Small indoor quadcopter, rotor that turns clockwise seen from above: I need its propeller, 600,000 a year. Take the motor's top face as zero, heights in mm upward.

A plain steel shaft, 0.8 diameter, stands out 5. The rotor runs in a round duct, 33.4 bore at blade height, from -3 to +6; struts below reach up to -0.8. Flat out it turns at 33,000 rpm, must lift 0.1 N and takes 0.5 mN m. A jam puts 2 mN m through the shaft joint.

Owners replace it by pulling it straight off, which must need less than the 35 N at which the motor itself usually shifts. Expect knocks against curtains and chair legs.

Thin blades that survive knocks point to PP, and it fills them in one injection moulding with the hub. Four blades reach 15.7 mm radius, 1 mm short of the duct. They are 0.73 to 0.82 mm thick at most, just under 0.4 mm at the edges, with a pitch near 20 mm over the outer half. At 33,000 rpm a blade of about 0.04 g pulls 0.00004 x 0.009 x 3,456² = 4.3 N, or 1.3 MPa over its root of about 3.4 mm².

The hub holds by friction alone. Its bore is 0.75 mm over the last 2.4 mm, with a 0.85 mm guide below that starts the shaft straight. I estimate 18 N to pull off; at 0.4 mm radius that is 7 mN m, over three times the jam torque. The bore is held to ±0.03 mm; the tightest must be tested against the 35 N, and in the loosest motor sockets, which may hold only half of that.

A 0.5 mm neck stops the shaft 4.6 mm in, so the hollow hub runs 0.4 mm above the motor.

The part in CadQuery (millimetres):

```python
"""Clockwise propeller. z = 0 is the hub's underside, 0.4 above the motor's top face."""

import cadquery as cq

LEAD_IN = 0.3  # lead-in at the bore's mouth, and rounding of the hollow's inner edges
BLADES, PROP_R, HUB_R, BORE_D = 4, 15.7, 3.6, 0.75
GRIP_L, GUIDE_D = 2.4, 0.85  # the boss grips only this far: it takes a set, holds some 7 mN m, and pulls off at 18 N, about half of what usually shifts the motor
BORE_DEPTH, NECK_D, NECK_L = 4.6, 0.5, 0.5  # the shaft's end stops on the neck under the pinhole, which keeps the hub 0.4 off the motor
TIP_LEAD, TIP_ROUND = 15.45, 0.5  # where the tip meets the leading edge
SKIRT_H = 3
DOME_H = 2.8
HUB_WALL = 0.9
BOSS_R = 1.25
HUB_DRAFT = 0.1
HOLLOW_H = 3.7
BLADE_Z, BLADE_EDGE, CAMBER, THICKEST_AT = 1.55, 0.4, 0.05, 0.55
BLADE_GAP_AT = 55  # degrees from a blade to the gap before the next
BLADE_ROWS = [(1.9, 1.9, -1.55, 2.1, 0.95), (4.9, 3.95, -1.4, 2.4, 0.9), (7.6, 4.5, -1.2, 2.2, 0.85), (11.5, 4, -0.95, 1.45, 0.8), (16, 2.75, -0.65, 0.75, 0.75)]


def turned(points):
    """The solid that an outline of (radius, z) sweeps about z."""
    return cq.Workplane("XZ").polyline(points).close().revolve(360, (0, 0, 0), (0, 1, 0))


def camber_point(row, share, hand, lift=0):
    """A point (y, z) of a blade's middle surface, a share of the way from the trailing to the leading edge."""
    _, lead, trail, rise, _ = row
    bow = 4 * CAMBER * (lead - trail) * share * (1 - share)
    return hand * (trail + share * (lead - trail)), BLADE_Z + (share - 0.5) * rise + bow + lift


def blade_section(row, hand):
    top, bottom = ([camber_point(row, share, hand, way * t / 2) for share, t in ((0, BLADE_EDGE), (THICKEST_AT, row[4]), (1, BLADE_EDGE))] for way in (1, -1))
    return (
        cq.Workplane("YZ", origin=(row[0], 0, 0))
        .moveTo(*top[0])
        .threePointArc(top[1], top[2])
        .lineTo(*bottom[2])
        .threePointArc(bottom[1], bottom[0])
        .close()
        .val()
    )


def hub_hollow():
    """The ring-shaped room between the hub's boss and its skirt."""
    skirt = HUB_R - HUB_WALL
    section = (
        cq.Sketch()
        .polygon([(BOSS_R, 0), (skirt, 0), (skirt - HUB_DRAFT, HOLLOW_H), (BOSS_R + HUB_DRAFT, SKIRT_H + DOME_H - HUB_WALL), (BOSS_R, 0)])
        .vertices("not <Y")
        .fillet(LEAD_IN)
        .reset()
    )
    return cq.Workplane("XZ").placeSketch(section).revolve(360, (0, 0, 0), (0, 1, 0))


def hub_bore():
    """Lead-in, guide, the shaft's seat, the neck that stops it, and the pinhole that lets the air out."""
    bore, guide, neck, step, top = BORE_D / 2, GUIDE_D / 2, NECK_D / 2, (BORE_D - NECK_D) / 2, SKIRT_H + DOME_H
    seat = BORE_DEPTH - GRIP_L
    return turned([(0, 0), (bore + LEAD_IN, 0), (guide, 2 * LEAD_IN), (guide, seat - LEAD_IN), (bore, seat), (bore, BORE_DEPTH - step / 2), (neck, BORE_DEPTH + step / 2),
                   (neck, BORE_DEPTH + NECK_L), (bore, BORE_DEPTH + NECK_L + step), (bore, top), (0, top)])


def propeller(hand):
    """hand 1 turns anticlockwise from above, -1 clockwise; the curved edge leads."""
    sections = [blade_section(row, hand) for row in BLADE_ROWS]
    _, lead, trail, *_ = BLADE_ROWS[-1]
    plan = (  # the squared tip with its eased corners
        cq.Workplane("XY")
        .polyline([(0, hand * (trail - PROP_R / 2)), (PROP_R, hand * trail), (TIP_LEAD, hand * lead), (0, hand * (lead + PROP_R * 2 / 3))])
        .close()
        .extrude(SKIRT_H + DOME_H)
        .edges("|Z")
        .edges("not <X")
        .fillet(TIP_ROUND)
    )
    blade = cq.Workplane(obj=cq.Solid.makeLoft(sections)).intersect(plan)
    prop = (
        cq.Workplane("XZ")
        .lineTo(HUB_R, 0)
        .lineTo(HUB_R, SKIRT_H)
        .ellipseArc(HUB_R, DOME_H, 0, 90)
        .close()
        .revolve(360, (0, 0, 0), (0, 1, 0))
        .rotate((0, 0, 0), (0, 0, 1), hand * BLADE_GAP_AT)
    )
    for i in range(BLADES):
        prop = prop.union(blade.rotate((0, 0, 0), (0, 0, 1), i * 360 / BLADES))
    return prop.cut(hub_hollow()).cut(hub_bore())


result = propeller(-1)
```
